The filler cap of a 10 L pesticide tank screws onto a plastic neck, and we need the ring that seals between them. Heights start at the neck's flange, which is 98 mm across.

Just above the flange the neck is 85.6 mm in diameter, for a height of 5.4 mm. Above that comes the thread, 90 mm outside, which the seal has to pass when it is fitted. Under the cap's rim is a narrow raised bead, from 93 to 96 mm in diameter. With the cap shut, the bead stands 2.4 mm above the flange.

The cap is closed by hand, often with wet gloves. With the cap off, the seal must stay on the neck and not fall into the crop. It sees spray mix, sun and 40 °C. 60 a year.

A flat ring is enough, because the cap's bead already concentrates the pressure on a narrow line. I make it 3 mm thick, so the bead presses in by 0.6 mm, a fifth of the thickness. Soft silicone allows that with hand force.

The bore is 83.6 mm. On the 85.6 mm neck the ring stays stretched by 2.4 %, which keeps it in place when the cap is off. To get there it must stretch 8 % over the thread, which silicone does easily.

The outside is cut to the flange's 98 mm. Stretched on the neck, it grows to about 99.8 mm and stands 0.9 mm over the flange's edge all round. That does no harm, as the bead still presses above the flange, 1 mm inside its edge. At 60 a year the rings are cut from sheet on the laser, with no mould. Silicone's resistance to each pesticide in use should be checked.

The part in FreeCAD (millimetres):

```python
"""Cap seal."""

import FreeCAD as App
import Part
from FreeCAD import Vector

RING_D = 98
SEAL_T = 3
CAP_SEAL_BORE = 83.6  # stretched over the thread, it grips the neck and stays on when the cap is off

bore = CAP_SEAL_BORE
outside = RING_D
length = SEAL_T

ring = Part.makeCylinder(outside / 2, length)
ring = ring.cut(Part.makeCylinder(bore / 2, length))

result = ring
Part.show(result)
```
